Two folding blades are held between a rotor hub and this piece, which lies on top and supports the upper end of each blade's bolt.

From the rotor's centre, the blade bolts are M8 at x = ±45. Each passes through a Ø12 steel sleeve that is level with the hub's top, and its head clamps your part onto the sleeve. Friction washers of Ø34 round the sleeves must be kept pressed. The hub's top is about 40 mm square, with M5 threads at x, y = ±13.5. A Ø20 mast rises through the middle, and the hub rocks 8° round it on an axis 6 mm below your seat.

At top speed each blade pulls outward with 6.5 kN, half of it on your part. It works in rain and fertiliser dust. Plan for 80,000 a year.

Everything it touches lies in one plane, so a flat plate will do. It is stamped from 3 mm 5052-H32, tumbled and anodised. This alloy resists corrosion and blanks cleanly.

Half the blade's pull is 3.2 kN. At the bolt's hole the plate is 31 mm wide, less 8.2 mm, which gives 47 MPa. In the middle a 24 mm hole clears the rocking mast and leaves 14.9 mm of width. If the plate carried the pull right across without help from the hub, that would be 72 MPa, still well under half the yield strength.

The plate is 38.9 mm wide over the hub and tapers to rounded ends, 14 mm beyond the bolts. That leaves 9.9 mm of metal outside each hole against tearing out.

The bolt holes are 8.2 mm, close to the M8 shank. The four screw holes have 5.5 mm for M5, so the plate can settle on the blade bolts.

The model, in FreeCAD:

```python
"""Blade strap."""

import math
import FreeCAD as App
import Part
from FreeCAD import Vector

HUB_BLOCK = 39.9
STRAP_T = 3
HUB_BOLTS = [(x, y) for x in (-13.5, 13.5) for y in (-13.5, 13.5)]
PIVOT_R = 45


def both(half):
    """A plan from its right half."""
    return [*half, *[(-p[0], *p[1:]) for p in half[::-1]]]


def outline(points):
    """A polygon with rounded corners; the third number is that corner's own radius."""
    corners = []
    for k, (x, y, radius) in enumerate(points):
        at = Vector(x, y, 0)
        a, b = (Vector(*points[i % len(points)][:2], 0) - at for i in (k - 1, k + 1))
        a.normalize()
        b.normalize()
        half = a.getAngle(b) / 2
        middle = a + b
        middle.normalize()
        corners.append([
            at + a * (radius / math.tan(half)),
            at + middle * (radius / math.sin(half) - radius),
            at + b * (radius / math.tan(half)),
        ])
    edges = []
    for here, after in zip(corners, [*corners[1:], corners[0]]):
        edges.append(Part.Arc(*here).toShape())
        edges.append(Part.LineSegment(here[-1], after[0]).toShape())
    return Part.Face(Part.Wire(edges))


y = HUB_BLOCK / 2 - 0.5
STRAP_PLAN = both([(24, -y, 10), (PIVOT_R + 14, -13, 12), (PIVOT_R + 14, 13, 12), (24, y, 10)])
STRAP_HOLES = [*[(5.5, *at) for at in HUB_BOLTS], (8.2, -PIVOT_R, 0), (8.2, PIVOT_R, 0), (24, 0, 0)]

strap = outline(STRAP_PLAN).extrude(Vector(0, 0, STRAP_T))
for d, x, y in STRAP_HOLES:
    strap = strap.cut(Part.makeCylinder(d / 2, STRAP_T, Vector(x, y, 0)))

result = strap
Part.show(result)
```
